A grain-puffing cannon stands on two skid beams, 110 mm square and 550 mm apart on centres. Design the cross-member that lies under them at each end and ties them to the floor.

Datum: the machine's centre line, where it crosses the line of fixings.
- On that line, a 10 mm screw comes down through each beam, 275 mm out, and reaches 70 mm below the beam.
- M16 floor anchors stand on the same line, 130 mm out on each side.
- A 10 mm dog, a large staple, is driven 40 mm inward at each beam's outer face, 330 mm out. It enters 47 mm outboard of the line and 65 mm below the beam.
- Bolt heads hang 13 mm under the beams and need room for a spanner.

Each member carries about 2.5 kN of weight and 3.5 kN lengthwise at full recoil. Floors are damp. We need 200 a year.

Screws and dogs must bite, so this is timber: a pine block 120 wide, 100 high and 660 long, sawn, drilled and painted against the damp.

- **Length.** 660 mm brings the ends flush with the beams' outer faces, where the dogs go in.
- **Width.** The line of fixings lies 10 mm off the block's middle. That leaves 50 mm to the inboard edge, three anchor diameters. On the outboard side it leaves 18 mm of wood beyond the dog's leg.
- **Height.** 100 mm keeps 28 mm of wood under the screws' pilot holes and 87 mm of air under the bolt heads.
- **Holes.** Two 7 mm pilots, 72 deep, keep the 10 mm screws from splitting the wood. Two 17.5 mm holes go right through for the anchors.

The recoil load is small: 1.75 kN on each anchor over 16 x 100 mm of wood is 1.1 MPa.

The model, in FreeCAD:

```python
"""Sleeper. The origin is the block's centre, with x outboard and z up; the line of fixings lies at x = -10."""

import FreeCAD as App
import Part
from FreeCAD import Vector

SIDES = (-1, 1)  # near, far
CLEAR = {5: 5.5, 6: 6.6, 8: 9, 10: 11, 12: 13.5, 16: 17.5}
PILOT = {5: 3.5, 10: 7}
TRACK = 275
BEAM = 110
SLEEPER_W, SLEEPER_H, SLEEPER_AT, SLEEPER_L = 120, 100, 675, 2 * TRACK + BEAM
SKID_SCREW_AT = 665
ANCHOR_AT = 130

block = Part.makeBox(
    SLEEPER_W, SLEEPER_L, SLEEPER_H, Vector(-SLEEPER_W / 2, -SLEEPER_L / 2, -SLEEPER_H / 2)
)

x = SKID_SCREW_AT - SLEEPER_AT
top = SLEEPER_H / 2
down = Vector(0, 0, -1)
holes = []
for s in SIDES:
    holes.append(Part.makeCylinder(PILOT[10] / 2, 72, Vector(x, s * TRACK, top), down))
    holes.append(Part.makeCylinder(CLEAR[16] / 2, SLEEPER_H, Vector(x, s * ANCHOR_AT, top), down))

result = block.cut(holes)
Part.show(result)
```
